In a small two-stroke engine running at 25,000 rpm, this rod joins the piston to an overhung crankpin. Fuel mist is its only lubricant.
- Centres 30 mm apart; crank radius 8.5 mm.
- Big end: takes a pressed bronze bush, 6.03 mm outside and 4.5 mm long, with two 1 mm oil holes, 45° to either side of the end away from the piston.
- Small end: runs directly on a hard 3.97 mm wrist pin.
- The crank's web lies 2.5 mm in front of the rod's centre plane, and a starter disc 2.6 mm behind it.
- The big end goes round in a groove of the case, 27 mm in diameter about the crank axis.
- The piston's pin bosses are 10 mm apart, and the rod must slide back between them by 2.5 mm to be fitted.
- Loads: 900 N push, 440 N pull.
- 20,000 a year.

Low mass and a small end that runs on the pin without a bush point to 7075-T6, milled from plate and tumbled. Both eyes are bored in one set-up, which keeps them parallel.

The eyes are 4.5 mm wide, which leaves 0.25 mm to the web and 0.35 mm to the disc, and lets the rod slide back between the bosses. The big end is 9 mm across: 1.5 mm of wall round the bush, and 13.0 mm of reach in a groove of 13.5 mm radius. The small end, 7 mm, has the same wall.

The shank is thinned to 2.8 × 4 mm. At 900 N that is 80 MPa. Buckling over 30 mm would take π² × 71,700 × 7.3 / 30² = 5,700 N, so the thin shank is safe.

Two 1 mm holes at the big end line up with those of the bush, and one at the tip of the small end lets oil mist reach the wrist pin.

The model, in CadQuery:

```python
"""Connecting rod."""

import cadquery as cq

ROD_L = 30
ROD_W, SHANK_T, SHANK_W, BIG_END_D, SMALL_END_D, BUSH_D = 4.5, 2.8, 4, 9, 7, 6
OIL_D, OIL_ANGLES = 1, (135, 225)  # through the big end and its bush, from the shank
WRIST_D = 4

WAIST_X = (4.3, ROD_L - 4)  # where the rod's shank is thinned


def oil_holes():
    hole = cq.Workplane("YZ").circle(OIL_D / 2).extrude(BIG_END_D)
    return [hole.rotate((0, 0, 0), (0, 0, 1), angle) for angle in OIL_ANGLES]


con = (
    cq.Workplane("XY")
    .circle(BIG_END_D / 2)
    .extrude(ROD_W / 2, both=True)
    .moveTo(ROD_L, 0)
    .circle(SMALL_END_D / 2)
    .extrude(ROD_W / 2, both=True)
    .moveTo(ROD_L / 2, 0)
    .rect(ROD_L, SHANK_W)
    .extrude(ROD_W / 2, both=True)
    .edges("|Z")
    .filter(lambda e: abs(abs(e.Center().y) - SHANK_W / 2) < 0.01)
    .fillet(4)
    .faces(">Z")
    .workplane(origin=(0, 0, 0))
    .hole(BUSH_D)
    .moveTo(ROD_L, 0)
    .hole(WRIST_D)
)

waist = (
    cq.Workplane("XZ", origin=(sum(WAIST_X) / 2, 0, 0))
    .rarray(1, SHANK_T + 4, 1, 2)
    .rect(WAIST_X[1] - WAIST_X[0], 4)
    .extrude(BIG_END_D, both=True)
    .edges("|Y")
    .fillet(1)
)
con = con.cut(waist)

for hole in oil_holes():
    con = con.cut(hole)
con = con.cut(
    cq.Workplane("YZ", origin=(ROD_L, 0, 0)).circle(OIL_D / 2).extrude(SMALL_END_D)
)

result = con
```
